An inspection robot travels on two parallel beams, 100 mm wide and 600 mm apart, that stand on the floor of its cabinet. Each beam needs five feet welded under it. A foot is screwed to a floor pad of 120 x 220 mm, whose long side lies across the beam and whose two M16 threads are 80 mm to each side of the beam's middle; the threads are 20 mm deep and the screws 30 mm long. When the robot brakes hard, 7.1 kN m tries to tip the beams over, and in the worst case one foot takes the full 11.8 kN of lift. The pads are welded to the floor and may be a millimetre out. That makes 120 feet a year.

At 120 a year the foot should need nothing but cutting, so it is a flat S235 plate with two plain holes from the laser. It has the pad's outline, 120 x 220 mm.

The lift sets the thickness. Each screw pulls 5.9 kN at 30 mm from the beam's side, which bends the plate by 177 N m. A width of 120 mm and a thickness of 12 mm give 2880 mm³, so the stress is about 61 MPa, with all the lift on a single foot. The same 12 mm leaves 18 mm of an M16 x 30 screw in the pad, and it does not bottom.

The holes are 19 mm, which lets the bed shift 1.5 mm any way to meet pads that are slightly out of place. A 24 mm screw head at 80 mm stays 18 mm off the beam, clear of the weld and of a key.

CAD program (CadQuery, mm):

```python
"""Bed foot."""

import cadquery as cq

PAD, PAD_HOLES, FOOT_THICK = (120, 220, 20), 160, 12

result = (
    cq.Workplane("XY")
    .box(*PAD[:2], FOOT_THICK, centered=(True, True, False))
    .edges("|Z")
    .fillet(10)
    .faces(">Z")
    .workplane(origin=(0, 0, FOOT_THICK))
    .rarray(1, PAD_HOLES, 1, 2)
    .hole(19)
)
```
